Where a small cable chain ends on a robot's vertical arm, it needs something to be screwed to. The chain runs beside the arm, not on it.

Datum: the arm's side face, the middle of its 40 mm width, and the height of the chain bracket's two holes. Those holes take M5 screws, 38 and 64 mm out from the arm's middle. The bracket is 54 mm wide with a 4 mm floor, and lies against the plane of the arm's side face, on the arm's side of it. The arm has two M4 threads, 5 mm from its middle on the side away from the chain, 3 mm below and 19 mm above the datum height.

On that same side a fixed buffer block passes level with the arm's edge, 9 mm out from the side face. Chain and hoses weigh about 0.5 kg and pull with up to 30 N along the arm when it brakes. 400 a year.

The bracket lies in the plane of the arm's side, so a flat plate laid on that face and reaching past the arm is all it takes. No bend is needed.

I laser cut it from 5 mm S235: 94 mm long, 40 mm high, with 3 mm corners. The thickness gives the bracket's M5 screws 5 mm of thread, so there are no loose nuts behind a moving arm, and it stays 4 mm inside the buffer block's path.

The plate starts 5 mm inside the arm's edge on the buffer's side. It ends 79 mm from the arm's middle, 1 mm past the bracket, so the bracket's floor is backed over its full width.

Two 4.5 mm holes match the arm's threads. 30 N at 56 mm from them is 1.7 N m; over their 22 mm spacing that is under 80 N a screw. The edges are tumbled, as hoses lie near, and the plate is zinc plated.

CAD program (CadQuery, mm):

```python
"""Chain plate. x = 0 is the middle of the arm's width, with the chain toward +x, and y = 0 is the arm's side face.
z counts up from the arm's foot: the chain bracket's two holes, the brief's datum height, lie at z = 780."""

import cadquery as cq

CLEAR = {3: 3.4, 4: 4.5, 5: 5.5, 6: 6.6, 8: 9, 10: 11, 12: 13.5}
GUIDE_20 = dict(top=30)
BRACKET_T = 5
ARM_X = 40
ARM_CHAIN_Z = 813
ARM_CHAIN_SCREWS = [(-5, -11), (-5, 11)]
END_HOLE = 33
END_APART = 13
LIFT_CHAIN_AT = (101, 275)
ARM_MIDDLE = GUIDE_20["top"] + ARM_X / 2

CHAIN_PLATE_Z = ARM_CHAIN_Z - END_HOLE + 8
LIFT_HEAD_SCREWS = [
    (LIFT_CHAIN_AT[0] - ARM_MIDDLE + side * END_APART, ARM_CHAIN_Z - END_HOLE) for side in (-1, 1)
]

left, right = -15, LIFT_HEAD_SCREWS[1][0] + 15

plate = (
    cq.Workplane("XZ")
    .center((left + right) / 2, CHAIN_PLATE_Z)
    .rect(right - left, 40)
    .extrude(-BRACKET_T)
    .edges("|Y")
    .fillet(3)
)
plate = (
    plate.copyWorkplane(cq.Workplane("XZ"))
    .pushPoints([(x, z + CHAIN_PLATE_Z) for x, z in ARM_CHAIN_SCREWS])
    .hole(CLEAR[4])
)
plate = plate.copyWorkplane(cq.Workplane("XZ")).pushPoints(LIFT_HEAD_SCREWS).hole(5)

result = plate
```
